Inside the root of a jib's boom, the hinge tube needs a firm tie to the boom's side walls. This part is that tie.

- Boom: hollow section, nominally 100 mm wide with 6 mm walls. Mill tolerances make the inside up to 1.5 mm narrower than its nominal 88 mm. The part slides in from the open root end, 50 mm behind the hinge axis.
- Hinge tube: 60 mm outside, vertical, on the boom's centre line; it passes through.
- Force between tube and boom: up to 32 kN along the boom.
- End cover: two M5 x 12 countersunk screws, 68 mm apart and level, thread into this part from behind. The cover is 5 mm thick.
- Welding access is from below and behind.
- Yearly need: 150.

A flat S355 plate, 115 x 86.5 x 20 mm, is laser-cut and welded to both walls and to the tube.

The width comes from the narrowest section that can arrive: 88 - 1.5 = 86.5 mm. In a nominal one the plate lies against one wall and the weld fills 1.5 mm at the other. The 60.4 mm hole is therefore 0.75 mm off the plate's middle, so that the tube still stands on the boom's centre line.

The weakest place is beside the hole, where about 13 mm remain on each side. Over 2 x 13 x 20 mm², 32 kN give 62 MPa. The 20 mm also leave ample metal around the two M5 threads, which are tapped 10 mm deep into the rear edge. The plate reaches 65 mm past the axis, giving 115 mm of weld along each wall.

The model, in OpenSCAD:

```openscad
// Root plate.

$fn = 192;

M5 = [5, 0.8];
WELD_GAP = 0.2;  // round a piece that is welded into a hole
CAP_T = 5;  // end caps of the hollow sections
LEAD = 1;  // radius of the plate's corners, which eases it into the boom
BOOM_ROOT = -55;
BOOM_W = 100;
BOOM_WALL = 6;
POST_D = 60;
// the root plate enters the narrowest hollow section that EN 10210 allows:
// it lies on one wall, and the weld fills the gap at the other
ROOT_L = 115;
ROOT_W = 86.5;
ROOT_T = 20;
ROOT_SCREW_Y = 34;
ROOT_TAP = 10;
ROOT_DEPTH = 13;
TRACK_START = BOOM_ROOT + CAP_T;
eps = 0.01;

// A drilled hole with its point, down from the origin.
module drill(d, depth) {
    point = d / 2 / tan(59);
    rotate_extrude()
        polygon([[0, -depth - point], [d / 2, -depth], [d / 2, eps], [0, eps]]);
}

module pocket(d, depth) {
    translate([0, 0, -depth])
        cylinder(d = d, h = depth + eps);
}

function core(thread) = thread[0] - thread[1];

module tap(thread, length, depth) {
    pocket(thread[0], length);
    drill(core(thread), depth);
}

module rectangle_rounded(l, w, r) {
    offset(r = r)
        square([l - 2 * r, w - 2 * r], center = true);
}

module plate() {
    difference() {
        linear_extrude(ROOT_T)
            difference() {
                translate([TRACK_START + ROOT_L / 2, (BOOM_W - ROOT_W) / 2 - BOOM_WALL])
                    rectangle_rounded(ROOT_L, ROOT_W, LEAD);
                circle(r = POST_D / 2 + WELD_GAP);
            }
        for (side = [-1, 1])
            translate([TRACK_START, side * ROOT_SCREW_Y, ROOT_T / 2])
                rotate([0, -90, 0])
                    tap(M5, ROOT_TAP, ROOT_DEPTH);
    }
}

plate();
```
